- Joins the plastic pad of a levelling foot to the threaded sleeve above it, and gives the installer's spanner a hold.
- Datum: top of the pad, z up, mm.
- Pad: glass-filled nylon, moulded round the stem. Its top is 25 across. Its middle is solid down to z = -12, and 3 of plastic must remain under the stem.
- Sleeve: its lower end is at z = 12, with an M12 x 1.75 thread 22 deep. The joint needs at least one diameter of thread.
- A jam nut M12, 6 high, is tightened against the sleeve from below.
- Loads: 1,600 N downward; 3 N m from the spanner, which must turn sleeve and pad together.
- It stands close to damp floors, sometimes outdoors.
- The yearly need is 80,000, four to a product.

Three things are needed on one axis: a grip in the plastic, a spanner hold and a thread. At 80,000 a year I cold head the stem from C10C, trim the collar to a hexagon and roll thread and knurl. This wastes little metal. It is zinc plated, 8 µm.

The collar is 19 mm across flats and 4 mm thick. It also spreads the load on the pad: 1,600 N over 313 - 95 = 218 mm² is 7 MPa. The spigot's end alone would press with 17 MPa on the 3 mm of plastic below it. The spigot is 11 mm thick and 9 mm long, and its knurl carries the spanner's torque into the pad.

Above the collar, a 2 mm neck of 10.9 mm diameter is the size from which the M12 thread is rolled up. The thread is 20 mm long: 6 mm for the jam nut and 14 mm in the sleeve. Both ends have 1 mm chamfers.

The part in CadQuery (millimetres):

```python
"""Foot stem. The pad is moulded round its knurled spigot; the thread is rolled up from the neck's diameter."""

import cadquery as cq

FOOT_THREAD = 12
STEM_AF, STEM_HEX, STEM_L, STEM_SPIGOT_D, STEM_SPIGOT_L = 19, 4, 22, 11, 9
STEM_NECK_D = 10.9
STEM_NECK_L = 2

result = (
    cq.Workplane("XY")
    .transformed(rotate=(0, 0, 30))
    .polygon(6, STEM_AF, circumscribed=True)
    .extrude(STEM_HEX)
    .faces("<Z")
    .workplane()
    .circle(STEM_SPIGOT_D / 2)
    .extrude(STEM_SPIGOT_L)
    .faces(">Z")
    .workplane()
    .circle(STEM_NECK_D / 2)
    .extrude(STEM_NECK_L)
    .faces(">Z")
    .workplane()
    .circle(FOOT_THREAD / 2)
    .extrude(STEM_L - STEM_NECK_L)
    .faces("<Z or >Z")
    .edges()
    .chamfer(1)
)
```
